Where the coils of a three-phase motor turn round at the stack's ends, neighbouring phases need insulating from each other at 400 V. Their end turns form three flat rings, each from 44 to 49 mm radius, with 0.31 mm between rings; the housing's wall is at 52.5 mm. Coil sides pass through the gaps along the axis, reaching out to 43.5 mm radius and up to 9.7 mm wide. In every 60° of the first gap they stand at 0° and 20°, in the second only at 0°. The coils that turn round just beneath lie at 40° in the first gap and at 20° in the second. Both ends have both gaps, so 8,000 pieces a year are needed, for use near 130 °C.

The gap is 0.31 mm, so a flat ring of polyester film 0.25 mm thick fits. Its outline is cut on a steel-rule die, which is cheap enough for a shape with twelve notches.

Between its notches the ring runs from 40 or 41 mm radius out to 49.6 mm. It stands past the end turns by about 3 mm inside and 0.6 mm outside, and keeps 2.9 mm from the housing.

Notches at 0° and 20° in every 60° let the coil sides through; the film stays whole at 40°, over the coils beneath. Turned back by 20°, the same ring suits the second gap: its notches then stand at 40° and 0°, and the film covers 20°. One shape serves all four places. The notches' outer corners have 1.5 mm radii against tearing.

CAD program (build123d, mm):

```python
"""Phase separator. It lies between two tiers of end turns, and stands out past them on both sides."""

from math import cos, radians, sin, tan
from build123d import *

SLOTS = 18
TOOTH_W = 5.6
SLOT_BOTTOM = 43.5
SEPARATOR_T, SEPARATOR_D, SEPARATOR_INNER_R, SEPARATOR_RADII = 0.25, 99.2, 41, (0.5, 1.5, 1.5, 0.5)
COIL_SPAN = 60
PHASES = {"U": (0, 190), "V": (1, 110), "W": (2, 150)}  # tier of the end turns, angle of the first coil
POLES = 6


def slope(degrees):
    return tan(radians(degrees))


def polar(r, degrees):
    return r * cos(radians(degrees)), r * sin(radians(degrees))


def slot_half_width(x, inset=0):
    return x * slope(180 / SLOTS) - (TOOTH_W / 2 + inset) / cos(radians(180 / SLOTS))


def slot_corners(top, inset=0):
    """A slot on the x axis between parallel teeth, from x = top to its bottom."""
    bottom = SLOT_BOTTOM - inset
    near, far = slot_half_width(top, inset), slot_half_width(bottom, inset)
    return [(top, -near), (bottom, -far), (bottom, far), (top, near)]


def phase_slots(phase):
    return [PHASES[phase][1] - COIL_SPAN / 2 + k * COIL_SPAN for k in range(POLES)]


def separator_window():
    """The inner edge, as (x, y, radius), with a notch for each coil side of V and W."""
    notch = [(x, y, radius) for (x, y), radius in zip(slot_corners(SEPARATOR_INNER_R), SEPARATOR_RADII)]
    turns = sorted(angle % 360 for angle in phase_slots("V") + phase_slots("W"))
    return [(x * c - y * s, x * s + y * c, radius) for c, s in (polar(1, angle) for angle in turns) for x, y, radius in notch]


def rounded_polygon(corners):
    with BuildSketch() as outline:
        Polygon(*[corner[:2] for corner in corners], align=None)
        for x, y, radius in corners:
            fillet(outline.vertices().sort_by_distance((x, y, 0))[0], radius)
    return outline.sketch


with BuildPart() as part:
    with BuildSketch():
        Circle(SEPARATOR_D / 2)
        add(rounded_polygon(separator_window()), mode=Mode.SUBTRACT)
    extrude(amount=SEPARATOR_T)

result = part.part
```
